Deep in the neck of a robot's wrist, two ball bearings carry a bevel gear's hub, and this part holds their outer rings in place against 0.6 kN of gear thrust and also houses a third bearing that steadies the 38 mm shaft. Depths run from the neck's rear face, which a reducer later closes: the neck has a 96 mm seat 13 mm deep, a rough cast bore of 88 mm from there to 191 mm, then an 80 mm seat in which a shim on the outer rings presents its face at 202 mm. The steady bearing, 72 mm outside, lies from 9 to 21 mm and must stay free to shift lengthways; nothing may stand proud of the rear face, and we build 300 a year.

Everything lies on one axis, so it is a long sleeve with a short flange, turned from C45 tube.

The flange is 96.04 mm across and 10.9 mm long. It is pressed into the 96 mm seat and holds the sleeve against the thrust. The body is 79.8 mm, clears the cast bore by 4 mm, and enters the 80 mm seat for its last 11 mm with 0.1 mm round it. So the front end is guided but never fights the flange for position.

The overall length is 201.9 mm. With the shim chosen to suit, the rear end stays 0.1 mm under the face, and the reducer seats on the neck and not on the sleeve.

The steady bearing's bore is 72.04 mm. That leaves it a sliding fit even after the pressed flange has closed in slightly. The bore's shoulder is 4 mm beyond the bearing, room for the shaft to grow. Ahead of it the bore is 70 mm.

The model, in build123d:

```python
"""Bearing sleeve. Z runs rearward from the wrist's centre; the neck's rear face lies at Z = 315, so a depth from it is 315 - Z."""

import math
from typing import NamedTuple
from build123d import *

LEAD = 0.5  # lead-in chamfer
WIDE_PLAY = 0.2
GRIP = 0.04  # flange over its seat, and bore over the steady bearing, on diameter
END_PLAY = 0.1  # from the sleeve's rear end to the neck's rear face
SHIM = 1  # between the outer rings and the sleeve; picked at assembly, to set how deep the sleeve sits


def half_section(points):
    """A closed outline (radius, height), ready to be revolved about Z."""
    return Face(Wire.make_polygon([(r, 0, z) for r, z in points]))


def contour(steps, way=1, lead=LEAD):
    """Points (radius, height) of a stepped outside (way 1) or bore (way -1), its standing corners chamfered, but for screw holes.
    steps: the first height, then (diameter, height that it runs to), with a second diameter on a cone."""
    z, points, runs = steps[0], [], steps[1:]
    for k, (d, top, *cone) in enumerate(runs):
        stands = lambda j: lead and d > 19.5 * (way < 0) and not cone and (not 0 <= j < len(runs) or way * (d - runs[j][0]) > 4 * lead)
        r = d / 2
        points += [(r - way * lead, z), (r, z + lead)] if stands(k - 1) else [(r, z)]
        points += [(r, top - lead), (r - way * lead, top)] if stands(k + 1) else [(cone[0] / 2 if cone else r, top)]
        z = top
    return [p for k, p in enumerate(points) if k == 0 or math.dist(p, points[k - 1]) > 1e-6]


def spun(steps, way=1, lead=LEAD):
    """The half sections between the axis and a stepped contour."""
    runs = [[]]
    for r, z in contour(steps, way, lead):
        runs[-1].append((r, z)) if r else runs.append([])
    return [half_section([(0, run[0][1]), *run, (0, run[-1][1])]) for run in runs if run]


class Round(NamedTuple):
    """A turned piece: its outside, its bore, and what is cut into it afterwards."""
    outside: tuple
    inside: tuple = ()
    cuts: tuple = ()


WRIST_REAR = -320
SLEEVE_FLANGE = 96
STEADY = 294
SLEEVE_END = -WRIST_REAR - 5 - END_PLAY  # its shim is picked to leave it just under the face that seats on the roll reducer
BEARING_SLEEVE = Round((112 + SHIM, (80 - WIDE_PLAY, 304), (SLEEVE_FLANGE + GRIP, SLEEVE_END)), (112 + SHIM, (70, STEADY - 4), (72 + GRIP, SLEEVE_END)))  # the steady bearing floats in it, also once its flange is pressed in
piece = BEARING_SLEEVE

with BuildPart() as part:
    revolve(spun(piece.outside), Axis.Z)
    if piece.inside:
        revolve(spun(piece.inside, -1), Axis.Z, mode=Mode.SUBTRACT)
    for feature in piece.cuts:
        feature.cut()

result = part.part
```
